Inside the shoulders of a robot that holds a tray in two fixed arms, one beam links both arms to the mast. Please design that beam; everything that meets it is steel and will be welded to it.

Datum: the beam's middle, on the line between the armhole centres, 1,196 mm above the floor.

- Each end meets a round plate, 82 mm across, with a 10 mm vent hole in its middle. Its inner face crosses the line at 218.9 mm from the middle and tilts 9°, top outward.
- Below the middle is the mast's flange, 100 mm along the beam and 76 across, its top face 15 mm under the line.
- A 30 mm square neck tube stands on top in the middle, and a 24 mm wide tab joins the front.

When a guest leans on the tray's front, 560 mm ahead of the line, one arm twists its end with 95 N m about the line and presses it down with 175 N, about 200 mm from the middle. The tray must not sag visibly. Dry indoor air; 200 a year.

Twist is the main load, so the section must be closed. The flange lies 15 mm below the line, which makes the depth 30 mm, and a square tube gives flat faces for flange, neck and tab.

With a 2 mm wall the twist causes 95,000 / (2 × 28² × 2) = 30 MPa, and the 35 N m of bending adds 19 MPa. That is little for S235, a mild steel that welds without trouble.

Stiffness is the better test. Over the 169 mm from flange to end the bar turns about 0.0046 rad, or 2.6 mm at the front of a tray 560 mm ahead. That is hardly seen.

The piece is sawn from stock tube, 438 mm long on its middle line. Both ends are cut at 9°, longer on top, so that the round plates fit without a gap and the weld has an even root. It needs no holes, as the round plates vent it. A powder coat follows after welding.

CAD program (CadQuery, mm):

```python
"""Crossbar. Along x, its ends mitred to the armholes."""

import math
import cadquery as cq

BODY_Y = 30  # axis of waist, mast and neck, and the seam between the torso's halves
SHOULDER = (225, BODY_Y, 1196)  # middle of the armhole
ARM_SPREAD = 9
FLANGE = 6
TUBE, TUBE_WALL, TUBE_CORNER = 30, 2, 3

CROSSBAR_HALF = SHOULDER[0] - FLANGE / math.cos(math.radians(ARM_SPREAD))


def square_tube(length, wall=TUBE_WALL, corner=TUBE_CORNER):
    bore = (
        cq.Workplane("XY")
        .box(length, TUBE - 2 * wall, TUBE - 2 * wall)
        .edges("|X")
        .fillet(corner - wall)
    )
    return cq.Workplane("XY").box(length, TUBE, TUBE).edges("|X").fillet(corner).cut(bore)


mitre = TUBE * math.tan(math.radians(ARM_SPREAD))
between_armholes = (
    cq.Workplane("XZ")
    .polyline([
        (-CROSSBAR_HALF + mitre, -TUBE),
        (CROSSBAR_HALF - mitre, -TUBE),
        (CROSSBAR_HALF + mitre, TUBE),
        (-CROSSBAR_HALF - mitre, TUBE),
    ])
    .close()
    .extrude(TUBE, both=True)
)

result = square_tube(2 * (SHOULDER[0] + TUBE)).intersect(between_armholes)
```
